Upper skin for a drone's arched tail, 60 a year. Weight matters more here than anywhere: the tail lies 0.79 m behind the centre of gravity of a 12 kg aircraft that is already close to tail-heavy.

Datum: the leading edge at the arch's top, on the centre line. The tail has a 301 mm chord. It is an arch of 123 mm radius in the middle, with straight flanks falling at 41°; the surface is supplied. Separate tip caps begin 260 mm from the centre line. A lower skin meets this one at the leading and trailing edges, and a spar and a centre rib support both. Two boom sockets, 25.7 mm across, enter from the front, 96 mm either side and 51 mm below the datum, 126 mm deep. Flaps hinge 241 mm behind the datum, from 80 mm out to beyond the caps' seam.

Air load on the whole tail: 50 N. Sun, light rain, white paint.

At 0.8 mm the sheet is as thin as I want to form and handle. Against 1.2 mm it saves about 66 g, and 0.066 × 0.79 / 12 moves the aircraft's centre of gravity forward by 4.3 mm. The spar and the rib hold its shape, so thickness buys little else.

ASA stands sunlight and takes paint. The skin is one piece over the whole arch, 520 mm wide: forming it whole avoids a glued seam along the top, and the open arch lifts straight off its tool.

After forming, the router trims the edges and cuts the rear outer corners away for the flaps. Those openings run out through the side edges, since the flaps continue beyond the caps' seam. Two 26 mm holes are drilled from the front for the sockets. Their axes run below this skin, so each only cuts a notch in its leading edge, about 23 mm wide along the slope and 12 mm long on the outer face, 15 mm on the inner; drilling along the boom's axis gives that slanting edge its true shape. The skin lies on a wooden block meanwhile, which guides the drill and keeps the thin edge from tearing.

The part in CadQuery (millimetres):

```python
"""The tail's upper skin, where it stands in the aircraft: x forward, y to the left, z up. The brief's datum lies at x = -636, y = 0, z = 390."""

import math
import cadquery as cq

TAIL_SKIN = 0.8
BOND = 0.15
SEAM = 0.4
CHORD_Z = 339
TAIL_ROWS = (
    (0, -636, -937, 15, -15, -712, -712, 0),
    (40, -636, -937, 16, -16, -713, -713, 0),
    (82, -637, -937, 18, -18, -715, -715, 0),
    (128, -641, -936, 18, -18, -722, -722, 0),
    (176, -656, -933, 16, -16, -735, -735, 0),
    (216, -679, -930, 14, -14, -752, -752, 0),
    (243, -706, -927, 12, -12, -772, -772, 0),
    (263, -739, -925, 10, -10, -795, -795, 0),
    (279, -785, -926, 7, -7, -828, -828, 0),
    (288, -840, -929, 4, -4, -867, -867, 0),
    (292, -885, -931, 2, -2, -900, -900, 0),
)
TAIL_APEX_Z, TAIL_ARCH_R, TAIL_DROOP = 390, 123, 41
TAIL_CAP_Y = 260
BOOM_Y = 96
SOCKET_HOLE = 26
BOOM_REAR = -636
TAIL_SOCKET_END = -762
FLAP_HINGE = ((-877, 80), (-878, 271))


def spaced(start, end, count):
    return [start + (end - start) * k / count for k in range(count + 1)]


def bending(rows):
    """Second derivatives of the fair curves (natural splines) through each column of the rows."""
    steps = [b[0] - a[0] for a, b in zip(rows, rows[1:])]
    columns = []
    for c in range(1, len(rows[0])):
        rates = [(b[c] - a[c]) / h for a, b, h in zip(rows, rows[1:], steps)]
        carry, value = [0.0], [0.0]
        for g, h, p, q in zip(steps, steps[1:], rates, rates[1:]):
            pivot = 2 * (g + h) - g * carry[-1]
            value.append((6 * (q - p) - g * value[-1]) / pivot)
            carry.append(h / pivot)
        second = [0.0]
        for k, v in zip(carry[::-1], value[::-1]):
            second.append(v - k * second[-1])
        columns.append(second[::-1])
    return columns


def both_sides(rows):
    return (*((-r[0], *r[1:]) for r in rows[:0:-1]), *rows)


TAIL = both_sides(TAIL_ROWS)
TAIL_BENDING = bending(TAIL)


def row_at(station):
    """The sizes at a station between the rows."""
    k = min(max(sum(r[0] <= station for r in TAIL) - 1, 0), len(TAIL) - 2)
    step = TAIL[k + 1][0] - TAIL[k][0]
    b = (station - TAIL[k][0]) / step
    a = 1 - b
    return [a * low + b * high + ((a ** 3 - a) * m[k] + (b ** 3 - b) * m[k + 1]) * step ** 2 / 6
            for low, high, m in zip(TAIL[k][1:], TAIL[k + 1][1:], TAIL_BENDING)]


def tail_chord(y):
    on_arch = min(abs(y), TAIL_ARCH_R * math.sin(math.radians(TAIL_DROOP)))
    return TAIL_APEX_Z - TAIL_ARCH_R + math.sqrt(TAIL_ARCH_R ** 2 - on_arch ** 2) - (abs(y) - on_arch) * math.tan(math.radians(TAIL_DROOP))


def foil_height(x, y, side):
    """Height of the tail's back (side 1) or belly (side -1). Its trailing edge is two skins and a glue line thick."""
    nose, tail, back, belly, back_x, belly_x, share = row_at(y)
    crest, crest_x = (back, back_x) if side > 0 else (belly, belly_x)
    if x < crest_x:
        edge = side * (TAIL_SKIN * (1 - 0.1 * share ** 2 * (side > 0)) + BOND / 2) * math.hypot(1, tail_chord(y + 0.5) - tail_chord(y - 0.5))
        t, reflex = (crest_x - x) / (crest_x - tail), 0.5 + share * (-0.5 if side > 0 else 0.9)
        return tail_chord(y) + crest + (edge - crest) * t * t * (1 + reflex * (1 - t))
    round_nose = math.sqrt(max(1 - ((x - crest_x) / (nose - crest_x)) ** 2, 0))
    point = (1 - share) * (1 - (back - belly) / 2 / abs(crest)) + share * (0.45 if side > 0 else 0.32)
    return tail_chord(y) + crest * round_nose * (1 - point + point * round_nose)


def foil_point(y, u, side):
    """A point (x, z) on one face of the tail, from its leading edge (u = 0) to its trailing edge (u = 1)."""
    nose, tail = row_at(y)[:2]
    x = nose + (tail - nose) * (1 - math.cos(u * math.pi / 2))
    return complex(x, foil_height(x, y, side))


def sunk(y, u, side, depth):
    """The point that lies a depth under a skin, in the plane of its station."""
    along = foil_point(y, u + 1e-4, side) - foil_point(y, u - 1e-4, side)
    inward = along / abs(along) * 1j * side
    drift = ((foil_point(y + 0.2, u, side) - foil_point(y - 0.2, u, side)) / inward).real / 0.4
    return foil_point(y, u, side) + inward * depth * math.hypot(1, drift)


def skin_height(x, y, side, depth=0.0):
    """Height of the face that lies a depth under the tail's back or belly."""
    nose, tail = row_at(y)[:2]
    above = x
    for _ in range(5):
        found = sunk(y, max(math.acos(min(1 - (nose - above) / (nose - tail), 1)) * 2 / math.pi, 0.001), side, depth)
        above += x - found.real
    return found.imag


def on_skin(side, start, way, depth=0.0):
    """Where a line from inside the tail meets its back or belly."""
    def over(t):
        p = start + way * t
        return p.z - skin_height(p.x, p.y, side, depth)

    t = 0
    for _ in range(4):
        t -= over(t) / (over(t + 0.5) - over(t - 0.5))
    return start + way * t


def net(stations, side, depth, start, end):
    """Rows of points on a skin, or a depth under it."""
    return [[cq.Vector(p.real, y, p.imag) for p in (sunk(y, u, side, depth) for u in spaced(start, end, 36))]
            for y in stations]


def lofted(*nets):
    """The solid between two nets of points."""
    a, b = (cq.Face.makeSplineApprox(points, tol=0.025, minDeg=3, maxDeg=3) for points in nets)
    sides = [cq.Face.makeRuledSurface(p, q) for p, q in zip(a.Edges(), b.Edges())]
    return cq.Solid.makeSolid(cq.Shell.makeShell([a, b, *sides])).fix()


def stations(start, end, step=7):
    return spaced(start, end, max(round(abs(end - start) / step), 24))


def layer(side, first, last, top, bottom, start=0.001, end=1.0):
    """The sheet that lies between two depths under a skin."""
    return lofted(*(net(stations(first, last), side, depth, start, end) for depth in (top, bottom)))


def window(corners, radius=1.6, high=500):
    """An upright opening with the corners that a router leaves."""
    return cq.Workplane("XY").polyline(corners).close().extrude(high).edges("|Z").fillet(radius)


def socket_hole(start, end):
    """The hole that is drilled along x for a boom's socket, with its drill point."""
    radius, length = SOCKET_HOLE / 2, start - end
    point = radius / math.tan(math.radians(59))
    return (
        cq.Workplane("XZ", origin=(start, BOOM_Y, CHORD_Z))
        .polyline([(0, 0), (0, -radius), (-length, -radius), (-length - point, 0)])
        .close()
        .revolve(360, (0, 0), (1, 0))
    )


def flap_hinge():
    """The hinge's plane (y along it from its inner end, x forward), its length, and the flap's half thickness at both ends."""
    inner, outer = (cq.Vector(x, y, (foil_height(x, y, 1) + foil_height(x, y, -1)) / 2) for x, y in FLAP_HINGE)
    along = (outer - inner).normalized()
    forward = (cq.Vector(1, 0, 0) - along * along.x).normalized()
    plane = cq.Plane(inner, forward, forward.cross(along))
    thick = [max((on_skin(side, p, plane.zDir) - p).Length for side in (1, -1))
             for p in (inner + (outer - inner) * t for t in spaced(0, 1, 8))]
    bulge = max(h - straight for h, straight in zip(thick, spaced(thick[0], thick[-1], 8)))
    return plane, (outer - inner).Length, (thick[0] + bulge, thick[-1] + bulge)


def seen_from_above(plane, corners, side):
    """Corners of a hinge's plane carried square to it onto a skin."""
    origin, normal = plane.origin, plane.zDir

    def carried(corner):
        p = plane.toWorldCoords(corner)
        y = min(p.y, TAIL_CAP_Y + 12)
        x = max(p.x, row_at(y)[1] + 2)
        inside = cq.Vector(x, y, origin.z - (normal.x * (x - origin.x) + normal.y * (y - origin.y)) / normal.z)
        return (p + on_skin(side, inside, normal, TAIL_SKIN / 2) - inside).toTuple()[:2]

    return [carried(corner) for corner in corners]


def flap_opening(side):
    """The plan of what is routed out of a skin for the flap: the skin's edge overhangs the flap's round nose."""
    plane, length, halves = flap_hinge()
    lips = [math.sqrt((1.3 * h) ** 2 - (0.9 * h - TAIL_SKIN) ** 2) + 0.8 for h in halves]
    land, aft = SEAM + TAIL_SKIN, -66
    corners = [(lips[0], -land), (aft, -land), (aft, length + land), (lips[1], length + land)]
    return seen_from_above(plane, corners, side)


side = 1

skin = cq.Workplane(obj=layer(side, -TAIL_CAP_Y, TAIL_CAP_Y, 0, TAIL_SKIN, 0.003))
flap = window(flap_opening(side))
socket = socket_hole(BOOM_REAR + 2, TAIL_SOCKET_END)

result = (
    skin
    .cut(flap)
    .cut(flap.mirror("XZ"))
    .cut(socket)
    .cut(socket.mirror("XZ"))
)
```
